Low down at the front right corner of a mobile robot, and at the corner diagonally opposite, a skirt must hide the chassis and take light knocks. Let x run to the right and y forward from the robot's middle, and z up from the floor. The adjoining skirts end at x 314 and y 400; between z 83 and 148 their faces are at x 597.5 and y 845, and the corner there has an 85 mm radius. M5 threads wait at z 168 in chassis walls at x 515 and y 712, and at z 58 in steel blocks whose faces are at x 559.5 and y 756.5, each 335 mm across or 421 mm forward. Upper covers begin at z 210, and 25 mm above the floor must stay free. Between z 156 and 194, safety laser scanners at the other two corners look along the robot's ends and sides, so the skirt must keep close to the chassis walls there. 200 a year are wanted.

The skirt is a band that stands out, with a set-back lip below it and a set-back wall above. One sheet of ABS, vacuum-formed, makes all three, and is then trimmed on the mill, drilled and painted. The program shows 3 mm throughout, but forming thins the sheet: about 0.093 m² of it becomes 0.2 m² of skirt, 2.1 times as much. A 3 mm sheet would end at 1.4 mm on average, so it must start 6 mm thick, which leaves about 2.8 mm on average and less where it stretches most.

A corner piece leaves its mould diagonally. The ledges above and below the band would drag if they were level, so each slopes by 5 mm. The band's edges have a 7 mm radius.

Lip and wall lie directly on the steel blocks and chassis walls, so the four M5 screws clamp the sheet without spacers. The lower edge is at z 30. The upper wall reaches z 212, 2 mm higher than the upper covers' lower edge, which closes the view into the chassis. Above z 153.5 that wall is trimmed away round the corner, beyond x 445 and y 655.

The part in build123d (millimetres):

```python
"""Right corner skirt, in its place at the front. Here x runs to the robot's left and y to its rear, so both are negative on this piece; z is up from the floor."""

from functools import cache
from build123d import *

CLEAR = {3: 3.4, 4: 4.5, 5: 5.5, 6: 6.6, 8: 9, 10: 11, 12: 13.5}  # clearance holes
BODY_W, BODY_L, CORNER_R = 1195, 1690, 85
SEAM_X, SEAM_Y, SEAM = 315, 401, 2
SHELL = 3
SEAM_SCREW = 20
LIP_Z, BAND_Z0, BAND_Z1, BAND_R, SLOT_WALL_Z = 30, 83, 148, 7, 212
LEDGE_RISE = 5  # draft of the skirt's ledges
LIP_R, SLOT_WALL_R, LIP_SCREW_Z, SLOT_SCREW_Z = 50, 6, 58, 168
SLOT_OPEN_X, SLOT_OPEN_Y, SLOT_OPEN_Z = 445, 655, BAND_Z1 + LEDGE_RISE + 0.5  # the slot wall is open beyond these
WALL_X = 515
WALL_Y = 712
BLOCK = 44.45
PAIR = (1, -1)
UP = (0, 0, 1)
FRONT = (0, -1, 0)
REAR = (0, 1, 0)
LEFT = (1, 0, 0)


def at(x, y, z, up=UP, right=None):
    """The place whose own z is up and whose own x is right."""
    return Plane((x, y, z), x_dir=right or (REAR if abs(Vector(up).X) > 0.9 else LEFT), z_dir=up).location


SEAM_SCREWS_X = [s * SEAM_X + k * SEAM_SCREW for s in PAIR for k in PAIR]
SEAM_SCREWS_Y = [s * SEAM_Y + k * SEAM_SCREW for s in PAIR for k in PAIR]


def drills(d, places, depth):
    """Holes that reach depth to each side of their places, to be subtracted."""
    return [p * Solid.make_cylinder(d / 2, 2 * depth, Plane.XY.offset(-depth)) for p in places]


def block(x0, x1, y0, y1, z0, z1):
    return Solid.make_box(x1 - x0, y1 - y0, z1 - z0, Plane((x0, y0, z0)))


@cache
def skirt_body(inset=0):
    """The white skirts as one solid: lip, band and slot wall; with inset, the room behind them."""
    lip = (2 * (WALL_X + BLOCK + SHELL), 2 * (WALL_Y + BLOCK + SHELL), LIP_R)
    band = (BODY_W, BODY_L, CORNER_R)
    wall = (2 * (WALL_X + SHELL), 2 * (WALL_Y + SHELL), SLOT_WALL_R)
    rows = [(LIP_Z - 10, lip), (BAND_Z0 - LEDGE_RISE + inset, lip), (BAND_Z0 + inset, band), (BAND_Z1 - inset, band), (BAND_Z1 + LEDGE_RISE - inset, wall), (SLOT_WALL_Z + 10, wall)]
    with BuildPart() as body:
        for z, (w, l, r) in rows:
            with BuildSketch(Plane.XY.offset(z)):
                RectangleRounded(w - 2 * inset, l - 2 * inset, r - inset)
        loft(ruled=True)
        fillet([e for e in body.edges() if any(abs(e.center().Z - z) < 0.01 for z, size in rows if size is band)], BAND_R - inset)
    return body.part


FAR = BODY_L
CORNER_ZONE = (SEAM_X + SEAM / 2, FAR, -FAR, -SEAM_Y - SEAM / 2)


def skirt(*zone):
    holes = [at(x, -WALL_Y - out, z, FRONT) for x in SEAM_SCREWS_X for out, z in ((0, SLOT_SCREW_Z), (BLOCK, LIP_SCREW_Z))]
    holes += [at(WALL_X + out, y, z, LEFT) for y in SEAM_SCREWS_Y for out, z in ((0, SLOT_SCREW_Z), (BLOCK, LIP_SCREW_Z))]
    with BuildPart() as shell:
        add(skirt_body())
        add(skirt_body(SHELL), mode=Mode.SUBTRACT)
        add(block(*zone, LIP_Z, SLOT_WALL_Z), mode=Mode.INTERSECT)
        add(drills(CLEAR[5], holes, 2 * SHELL), mode=Mode.SUBTRACT)
    return shell.part


@cache
def make_left_corner_skirt():
    with BuildPart() as shell:
        add(skirt(*CORNER_ZONE))
        add(block(SLOT_OPEN_X, FAR, -FAR, -SLOT_OPEN_Y, SLOT_OPEN_Z, FAR), mode=Mode.SUBTRACT)
    return shell.part


with BuildPart() as shell:
    add(make_left_corner_skirt())
    mirror(about=Plane.YZ, mode=Mode.REPLACE)

result = shell.part
```
